Six joints of a scissor lift need a pivot pin that a fitter can remove in the field, sometimes from below and after years in place.

Starting from the outer face of the plate that holds the pin:
1. Holding plate, 38.1 mm thick, bored 60.04 mm, with an M8 thread 42 mm from the bore's axis.
2. Thrust washer space, 4 mm.
3. Turning part, 38.1 mm thick, with a dry bush of 60 mm bore and 35 mm length.
4. Shim, 2 mm, or thinner where the plates run thick.

The pin mustn't turn in the holding plate or let the turning part wander off. Worst radial load is 54 kN at the bush, with slow part turns only. The hall is dusty and greasy. 30 pins a year.

The load hangs 23 mm outside the holding plate, so the pin bends: 54,000 × 23 / (π × 60³ / 32) = 59 MPa. The bush sees 54,000 / (60 × 35) = 26 MPa. Both are modest. 42CrMo4 gives a tough surface for the dry bush to run on.

It is turned in one piece with a 104 mm flange, 6 mm thick. A 9 mm hole in the flange, 42 mm off axis, takes the M8 screw, which stops the pin both turning and sliding out.

At the far end a circlip groove, 57 mm in diameter and 2.15 mm wide, starts 0.3 mm past the 82.2 mm stack. The turning part is then held with little end play. A 1 mm chamfer leads the pin through the bush.

An M12 thread, 20 mm deep in the head, takes a puller when the pin has stuck.

The model, in FreeCAD:

```python
"""Short pin."""

import FreeCAD as App
import Part
from FreeCAD import Vector

T38 = 38.1
THREAD_PITCH = {5: 0.8, 6: 1, 8: 1.25, 10: 1.5, 12: 1.75, 16: 2, 18: 1, 20: 2.5}  # M18 x 1 is a fine thread
CLEAR = {5: 5.5, 6: 6.6, 8: 9, 10: 11, 12: 13.5, 16: 17.5, 18: 20, 20: 22}
WASHER_T = 4
PIN_D = 60
SHIM_T = 2
PIN_FLANGE = 104
PIN_SCREW_AT = (42, 0)
SHORT_GRIP = 2 * T38 + WASHER_T
END_PLAY = 0.3
TIGHT_HOLE = 14
HOOK_PIN_D = 25
CIRCLIPS = {PIN_D: (57, 2, 2.15, 5.8), HOOK_PIN_D: (23.9, 1.2, 1.3, 3), TIGHT_HOLE: (13.4, 1, 1.1, 2.1)}  # DIN 471: groove, thickness, slot, width


def turned(*profile):
    """A round body from (diameter, z) corners."""
    points = [Vector(d / 2, 0, z) for d, z in profile]
    face = Part.Face(Part.makePolygon(points + points[:1]))
    return face.revolve(Vector(0, 0, 0), Vector(0, 0, 1), 360)


def tapped_blind(size, depth, place):
    """Threads of that depth, drilled three pitches deeper."""
    core, floor = size - THREAD_PITCH[size], depth + 3 * THREAD_PITCH[size]
    tool = turned((0, 0), (size, 0), (size, -depth), (core, -depth), (core, -floor), (0, -floor - 0.3 * core))
    return tool.translated(Vector(*place))


def headed_pin(size, shank, head, grip):
    """A pin with its head above z = 0 and a circlip groove past its grip."""
    groove, _, slot, _ = CIRCLIPS[size]
    end = -grip - 9
    top = -grip - END_PLAY
    return turned(
        (0, 6), (head - 2, 6), (head, 5), (head, 0), (shank, 0),
        (shank, top), (groove, top), (groove, top - slot), (shank, top - slot),
        (shank, end + 1), (shank - 2, end), (0, end),
    )


grip = SHORT_GRIP

p = headed_pin(PIN_D, PIN_D, PIN_FLANGE, grip + SHIM_T)
p = p.cut(Part.makeCylinder(CLEAR[8] / 2, 8, Vector(*PIN_SCREW_AT, -1)))
p = p.cut(tapped_blind(12, 20, (0, 0, 6)))  # for a puller

result = p
Part.show(result)
```
